A finished cable harness, braided to 7.1 mm and with plugs too large for a hole, enters the top of an exoskeleton's hip drive and must be gripped there and kept off a running belt; 120 parts a year serve both legs. Datums are the hip axis and the drive's outer face: the cable enters on the centre line, 4.75 above the face, through a notch in the cover (wall from 59.5 to 62 above the axis, 14.6 wide, from 36 under the face to 12 over it, with a round top from which a tongue 4.4 wide hangs down 3), and leaves at a clip 108 down the thigh and 25 aside. Between them turn pulleys of 21.7 radius on the axis and 15.9 radius at 95.4 down; a circuit board lies 14 over the face, a 10 mm cover post stands 36 down and 36 aside, and M3 threads are at 50 up, 9 to each side, and at 98 down, 34.5 aside. Behind the notch the drive's body is round, with a radius of 57 about the axis.

The plugs rule out threading, so the whole path is open along a slit of 5, and the cable is pressed in from outside. A curved duct with a slit and a plug at one end would need a complicated mould; printed in PA12 powder it is one piece.

The neck fills the cover's notch and stands 2 proud of it; the cover's tongue shuts the slit there. Its bore is 6.7, so it squeezes the braid by 0.4 and takes the pull.

From there the duct swings round the large pulley, about 1.5 off its flange, and runs on to the clip. It is 11 wide outside and 8 inside, so the cable lies loose, and its top is 10.25 over the face, below the board. Beside the cover's post the wall is cut away, and the post closes the gap.

Three tabs, 2 thick, take the M3 screws.

CAD program (build123d, mm):

```python
"""Cable boot. Closes the notch of the hip cover, and leads the leg harness past belt and pulleys in a duct. The finished harness is pressed in through its slit. The origin lies on the hip's axis, 47 under the drive's outer face; X runs down the thigh, Z outward."""

import math
from collections import namedtuple
from build123d import *

CLEAR = {3: 3.4, 4: 4.5, 5: 5.5, 6: 6.6, 8: 9}
HOUSING_TOP = 47
BARREL_R = 57
CLIP_AT = (108, 25)
CABLE_D = 7.5
BOOT_SCREWS, BOOT_SLIT, BOOT_BORE = [(-50, -9), (-50, 9), (98, 34.5)], 5, 6.7  # its neck squeezes the braided harness of 7.1
DUCT, DUCT_W = [(-53, 0), (-41, 0, 15), (-22, 30, 20), (42, 26.3, 200), (CLIP_AT[0] - 6, CLIP_AT[1])], 11  # the middle line of the boot's duct, round pulley and belt
COVER_SCREWS = [(x, y) for x in (-36, 36) for y in (-36, 36)]
Band = namedtuple("Band", "corners t")  # a bent strip: the corners of its middle line as (x, y, inner radius), and its thickness
COVER_HALF = 62
COVER_SEAM = 11


def block(x0, x1, y0, y1, z0, z1, mode=Mode.ADD):
    with Locations(((x0 + x1) / 2, (y0 + y1) / 2, (z0 + z1) / 2)):
        Box(abs(x1 - x0), abs(y1 - y0), abs(z1 - z0), mode=mode)


def boss(d, z0, z1, points=((0, 0),), plane=Plane.XY, mode=Mode.ADD):
    with Locations(*[plane.location * Pos(x, y, (z0 + z1) / 2) for x, y in points]):
        Cylinder(d / 2, abs(z1 - z0), mode=mode)


def bore(d, z0, z1, points=((0, 0),), plane=Plane.XY):
    boss(d, z0, z1, points, plane, Mode.SUBTRACT)


def countersink(d, mouth, foot, points=((0, 0),), plane=Plane.XY):
    """A cone of 90 degrees from the face at mouth down to the hole of diameter d at foot."""
    depth = abs(foot - mouth)
    with Locations(*[plane.location * Pos(x, y, (mouth + foot) / 2) for x, y in points]):
        Cone(*(d / 2 + depth, d / 2)[:: 1 if foot > mouth else -1], depth, mode=Mode.SUBTRACT)


def rounded_corner(before, corner, after, radius):
    """Start, middle and end of the arc that rounds a corner."""
    p = Vector(corner[:2])
    a, b = (Vector(before[:2]) - p).normalized(), (Vector(after[:2]) - p).normalized()
    half = math.radians(a.get_angle(b)) / 2
    return p + a * radius / math.tan(half), p + (a + b).normalized() * (radius / math.sin(half) - radius), p + b * radius / math.tan(half)


def outline(corners):
    """A face from its corners, each (x, y) or (x, y, radius)."""
    arcs = [rounded_corner(corners[k - 1], c, corners[(k + 1) % len(corners)], c[2]) if len(c) > 2 else (Vector(c),) for k, c in enumerate(corners)]
    edges = []
    for arc, following in zip(arcs, arcs[1:] + arcs[:1]):
        if len(arc) > 1:
            edges.append(Edge.make_three_point_arc(*arc))
        if (following[0] - arc[-1]).length > 1e-6:
            edges.append(Edge.make_line(arc[-1], following[0]))
    return Face(Wire(edges))


def oblong(x0, x1, y0, y1, radius):
    return [(x0, y0, radius), (x1, y0, radius), (x1, y1, radius), (x0, y1, radius)]


def about_y(corners):
    return corners + [(-c[0], *c[1:]) for c in reversed(corners)]


def prism(corners, z0, z1, plane=Plane.XY, mode=Mode.ADD):
    extrude(plane.offset(z0) * outline(corners), amount=z1 - z0, dir=plane.z_dir, mode=mode)


def bent(band, z0, z1, mode=Mode.ADD):
    """A strip of even thickness along the band's corners, from z0 to z1."""
    points = [Vector(c[:2]) for c in band.corners]
    ways = [(b - a).normalized() for a, b in zip(points, points[1:])]
    sides = {1: [], -1: []}
    for k, corner in enumerate(band.corners):
        before, after = ways[max(k - 1, 0)], ways[min(k, len(ways) - 1)]
        mitre = Vector(-before.Y - after.Y, before.X + after.X) / (1 + before.dot(after))
        for side, corners in sides.items():
            p = points[k] + mitre * side * band.t / 2
            corners.append((p.X, p.Y, *[r + band.t * (before.cross(after).Z * side < 0) for r in corner[2:]]))
    prism(sides[1] + sides[-1][::-1], z0, z1, mode=mode)


def duct_band(width):
    return Band([(x, y, *[r - width / 2 for r in bend]) for x, y, *bend in DUCT], width)


middle, (x, y), (post_x, post_y) = HOUSING_TOP + CABLE_D / 2 + 1, BOOT_SCREWS[-1], COVER_SCREWS[-1]
top = middle + DUCT_W / 2
with BuildPart() as boot:
    prism([(-7, COVER_SEAM), (7, COVER_SEAM), (7, middle + 7, 7), (-7, middle + 7, 7)], -COVER_HALF - 2, -BARREL_R - 0.5, Plane.YZ)
    prism(about_y([(DUCT_W / 2, HOUSING_TOP), (DUCT_W / 2, top, DUCT_W / 2)]), -BARREL_R - 1, DUCT[0][0], Plane.YZ)
    bent(duct_band(DUCT_W), HOUSING_TOP, top)
    for side in (1, -1):
        prism(oblong(-55, -46, side * 2, side * 13, 2), HOUSING_TOP, HOUSING_TOP + 2)
    prism(oblong(x - 4, x + 3.5, y - 8, y + 4, 2), HOUSING_TOP, HOUSING_TOP + 2)
    bore(BOOT_BORE, -COVER_HALF - 2, DUCT[0][0], [(0, middle)], Plane.YZ)
    countersink(BOOT_BORE, -COVER_HALF - 2, -COVER_HALF - 0.5, [(0, middle)], Plane.YZ)
    bent(duct_band(CABLE_D + 0.5), HOUSING_TOP + 0.9, top - 1.5, Mode.SUBTRACT)
    bent(duct_band(BOOT_SLIT), middle, top, Mode.SUBTRACT)
    block(-COVER_HALF - 2, DUCT[0][0], -BOOT_SLIT / 2, BOOT_SLIT / 2, middle, middle + 7, Mode.SUBTRACT)
    block(post_x - 5, post_x + 5, post_y - 9, post_y, HOUSING_TOP, top, Mode.SUBTRACT)  # here a post of the cover is the outer wall
    bore(CLEAR[3], HOUSING_TOP, HOUSING_TOP + 2, BOOT_SCREWS)

result = boot.part
```
